A plastic cable chain, 36 mm wide and 18 mm high, feeds a loader that travels along a beam. Its lower run rests on the beam and must not wander off sideways. Design what guides it, 24 a year.

Positions run along the beam from its middle. The chain's fixed end is screwed to the beam's top, with its first hinge at +132 mm. That end holds the lowest links 1.9 mm above the beam. From there the run lies toward the negative end. At the end of travel it lies flat as far as -223 mm, and the loop bulges to about -254 mm.

The beam's top is 76 mm wide and flat, and a column's cap carries it on to -326 mm. The links slide a little at every stroke, among oil and fine chips.

The chain's end asks for a floor 1.9 mm thick, so that the run lies level from the first link on. That is a stock sheet gauge, and I fold a shallow tray from it.

The floor is 46 mm wide outside and 42 mm inside, 3 mm more than the chain on each side. Lips 12 mm high reach past the middle of the 18 mm links, so a link cannot climb out easily.

The tray runs from +118 mm, just short of the fixed end, to -305 mm, 51 mm past the loop's furthest bulge.

The links would wear paint through, so the sheet is stainless 304 and stays bare. It is laser-cut and folded twice.

Two 4.5 mm holes at -228 and -288 mm take M4 screws. Both are in the last 80 mm, which keeps their heads out from under the flat run.

The part in build123d (millimetres):

```python
"""Chain tray."""

from build123d import *

GA14 = 1.9
CLEAR = {3: 3.4, 4: 4.5, 5: 5.5, 6: 6.6, 8: 9, 10: 11, 12: 13.5}  # ISO 273 medium holes
PORTAL_Y = 288
TRAY_Y, TRAY_FIX, TRAY_W = (-305, 118), (-PORTAL_Y, -PORTAL_Y + 60), 46
ADD, CUT = Mode.ADD, Mode.SUBTRACT
X, Y, Z = Vector(1, 0, 0), Vector(0, 1, 0), Vector(0, 0, 1)
WAYS = {"x": X, "y": Y, "z": Z}


def across(axis, at):
    return Plane(WAYS[axis] * at, x_dir=Y if axis == "x" else X, z_dir=-Y if axis == "y" else WAYS[axis])


def grid(us, vs):
    return [(u, v) for u in us for v in vs]


def outline(plane, corners):
    """A sketch through corners (u, v) or (u, v, radius)."""
    with BuildSketch(plane) as sketch:
        Polygon(*[c[:2] for c in corners], align=None)
        for u, v, r in (c for c in corners if c[2:] and c[2]):
            fillet(sketch.vertices().sort_by_distance((u, v, 0))[0], r)
    return sketch.sketch


def prism(axis, span, corners, mode=ADD):
    extrude(outline(across(axis, min(span)), corners), abs(span[1] - span[0]), dir=WAYS[axis], mode=mode)


def rounds(axis, span, d, centres=((0, 0),), mode=ADD):
    with BuildSketch(across(axis, min(span))) as sketch:
        with Locations(*centres):
            Circle(d / 2)
    extrude(sketch.sketch, abs(span[1] - span[0]), dir=WAYS[axis], mode=mode)


def holes(axis, span, d, centres=((0, 0),)):
    rounds(axis, span, d, centres, CUT)


def fold(axis, span, line, t, inside=None):
    """Sheet of thickness t on the left of a line, bent at each corner to an inside radius that is usually t."""
    points, r = [Vector(*p) for p in line], inside or t
    ways = [(b - a).normalized() for a, b in zip(points, points[1:])]
    near, far = [], []
    for point, come, go in zip(points, ways[:1] + ways, ways + ways[-1:]):
        turn, other = come.cross(go).Z, point + Z.cross(come + go) * (t / (1 + come.dot(go)))
        radii = (0, 0) if abs(turn) < 1e-9 else (r + t, r) if turn > 0 else (r, r + t)
        near.append((point.X, point.Y, radii[0]))
        far.append((other.X, other.Y, radii[1]))
    prism(axis, span, near + far[::-1])


half = TRAY_W / 2
with BuildPart() as part:
    fold("y", TRAY_Y, [(-half, 12), (-half, 0), (half, 0), (half, 12)], GA14)
    holes("z", (0, GA14), CLEAR[4], grid([0], TRAY_FIX))

result = part.part
```
